A drone's battery of about 3.3 kg is pulled from its socket and carried with one gloved hand, by a handle that otherwise lies flat in the battery's lid; allow 100 N for a jerk. Its pivot axis crosses the lid, where 4.2 mm holes face outward in two flanks 84 mm apart; the recess has its floor 5 mm below the axis, ends 111 mm behind it, and leaves 10 mm for fingers under the far end. It must stop at 70 degrees, with the grip over the battery's mass centre some 30 mm behind the pivots, against a lid wall whose plane passes 5 mm from the axis and leans 20 degrees from upright; the wall runs from the recess's floor to 13.6 mm below the axis, and closes the back of a pocket that reaches 13.6 mm ahead of it; 1,000 a year, used outdoors.

The handle is a U: two arms 86 mm apart inside at the pivots, and a grip 22 mm wide. A broad hand is about 95 mm across the knuckles and a glove adds some 10 mm, so straight arms would leave the opening about 20 mm too narrow. The arms therefore splay behind the pivots, to 106 mm inside and 128 mm outside, and run straight for the last 22 mm before the grip, where the gloved fingers lie; the recess is open at its sides, and the lid is about as wide there. The grip's middle lies 98 mm from the pivots, so at 70 degrees it stands 98 x cos 70° = 34 mm behind them, close over the mass centre, and the battery hangs level.

Each arm runs 12 mm past its pivot. This tail swings down as the handle rises and meets the leaning wall, so the stop needs no extra part.

PA6-GF30 is moulded as a channel, open below, with a 2 mm top and 2.4 mm walls. A solid bar 10 mm thick would sink and cool slowly. A jerk of 100 N bends the grip with about 2.9 N m. At the stop the pull lies 20 degrees off the handle's plane, so a third of it bends the channel across its shallow side: that makes about 15 MPa in the grip, and 17 MPa in the arms beside the pivots, 2 MPa of it from their splay. Damp PA6-GF30 bears some 100 MPa.

Round the pivots the walls grow to 4 mm and the arms to a 12 mm barrel. Holes of 3.97 mm are reamed there for 4 mm pins, which press in and turn in the lid.

The model, in build123d:

```python
"""Pack handle."""

import math
from functools import cache
from build123d import *

DRAFT = 1
HANDLE_Y = 135
HANDLE_T = 10
HANDLE_IN = 43
HANDLE_OUT = 57
HANDLE_BAR = (222, 244)
HANDLE_GRIP = (53, 64)  # half the width at the grip, inside and outside: room for a broad gloved hand
HANDLE_SPLAY = (10, 65)  # the arms widen between these distances behind the pivots
HANDLE_PIN = 4
HANDLE_BARREL = 12
HANDLE_TAIL = 12
CUT, KEEP = Mode.SUBTRACT, Mode.INTERSECT


def tan(degrees):
    return math.tan(math.radians(degrees))


def mirrored(half):
    """A whole outline from its +x half."""
    return half + [(-x, y, r) for x, y, r in reversed(half) if x]


def oblong(x0, x1, y0, y1, r=0):
    return [(x0, y0, r), (x1, y0, r), (x1, y1, r), (x0, y1, r)]


def moved_in(corners, insets, ease):
    """The corners with each side moved in by its inset; radii follow by ease."""
    out = []
    for k, (x, y, r) in enumerate(corners):
        before, after = corners[k - 1], corners[(k + 1) % len(corners)]
        u, v = Vector(x - before[0], y - before[1]).normalized(), Vector(after[0] - x, after[1] - y).normalized()
        turn = u.cross(v).Z
        shift = (v * insets[k - 1] - u * insets[k]) / turn
        out.append((x + shift.X, y + shift.Y, r and max(r - math.copysign(1, turn) * ease, 0.4)))
    return out


def outline(corners, z=0, inset=0):
    """A closed wire of straights and arcs at height z."""
    corners = moved_in(corners, [inset] * len(corners), inset)
    points, n = [Vector(x, y, z) for x, y, _ in corners], len(corners)
    sides = [points[(k + 1) % n] - points[k] for k in range(n)]
    turns = [sides[k - 1].get_angle(sides[k]) for k in range(n)]
    wanted = [corners[k][2] * tan(turns[k] / 2) for k in range(n)]
    room = [min(1, 0.98 * sides[k].length / max(wanted[k] + wanted[(k + 1) % n], 1e-9)) for k in range(n)]
    back = [wanted[k] * min(room[k - 1], room[k]) for k in range(n)]
    edges = []
    for k, p in enumerate(points):
        u, v = sides[k - 1].normalized(), sides[k].normalized()
        if back[k]:
            edges.append(Edge.make_tangent_arc(p - u * back[k], u, p + v * back[k]))
        edges.append(Edge.make_line(p + v * back[k], points[(k + 1) % n] - v * back[(k + 1) % n]))
    return Wire(edges)


def skin(*wires):
    return Solid.make_loft(list(wires), ruled=True)


def slab(corners, z0, z1, draft=DRAFT, inset=0):
    """The outline drawn from z0 to z1, narrowing by its draft."""
    if not draft:
        return Solid.extrude(Face(outline(corners, z0, inset)), (0, 0, z1 - z0))
    return skin(outline(corners, z0, inset), outline(corners, z1, inset + abs(z1 - z0) * tan(draft)))


def waisted(corners, z0, z1, draft=DRAFT, inset=0):
    """The outline drafted both ways from a parting at z = 0."""
    return skin(*(outline(corners, z, inset + abs(z) * tan(draft)) for z in (z0, 0, z1)))


def peg(x, y, d, z0, z1, draft=DRAFT):
    """A round of diameter d at z0, narrowing toward z1."""
    plane, h = Plane((x, y, z0), z_dir=(0, 0, z1 - z0)), abs(z1 - z0)
    return Solid.make_cone(d / 2, d / 2 - h * tan(draft), h, plane) if draft else Solid.make_cylinder(d / 2, h, plane)


def rod(x, y, d, z0, z1):
    return peg(x, y, d, z0, z1, 0)


def brick(x0, x1, y0, y1, z0, z1):
    return Solid.make_box(x1 - x0, y1 - y0, z1 - z0, Plane((x0, y0, z0)))


def drilled(holes):
    """Cutters for holes (mouth, way, diameter, depth) that are drilled in a jig."""
    return [Solid.make_cylinder(d / 2, depth + 1, Plane(Vector(at) - Vector(way).normalized(), z_dir=way)) for at, way, d, depth in holes]


def handle_outline():
    """The arms splay behind the pivots, and run straight beside the fingers."""
    near, far, end = HANDLE_BAR[0] - HANDLE_Y, HANDLE_BAR[1] - HANDLE_Y, -HANDLE_TAIL
    (inside, outside), (bend, straight) = HANDLE_GRIP, HANDLE_SPLAY
    return mirrored([(inside, near, 4), (inside, straight, 20), (HANDLE_IN, bend, 20), (HANDLE_IN, end, 0),
                     (HANDLE_OUT, end, 0), (HANDLE_OUT, bend, 20), (outside, straight, 20), (outside, far, 9)])


def handle_holes():
    return [((s * HANDLE_OUT, 0, 0), (-s, 0, 0), HANDLE_PIN - 0.03, HANDLE_OUT - HANDLE_IN + 1) for s in (-1, 1)]


def handle_room():
    """The walls are thicker round the pins."""
    room = lambda wall: slab(handle_outline(), -HANDLE_BARREL, HANDLE_T / 2 - 2, DRAFT, wall)
    return room(4).fuse(room(2.4) & slab(oblong(-70, 70, HANDLE_BARREL / 2 + 1, 120), -HANDLE_BARREL, HANDLE_T))


@cache
def pack_handle_moulding():
    with BuildPart() as handle:
        add(waisted(handle_outline(), -HANDLE_BARREL, HANDLE_BARREL))
        add(brick(-70, 70, -20, 120, -HANDLE_T / 2, HANDLE_T / 2).fuse(Plane.YZ * rod(0, 0, HANDLE_BARREL, -70, 70)), mode=KEEP)
        add(handle_room(), mode=CUT)
    return handle.part


with BuildPart() as handle:
    add(pack_handle_moulding())
    add(drilled(handle_holes()), mode=CUT)

result = handle.part
```
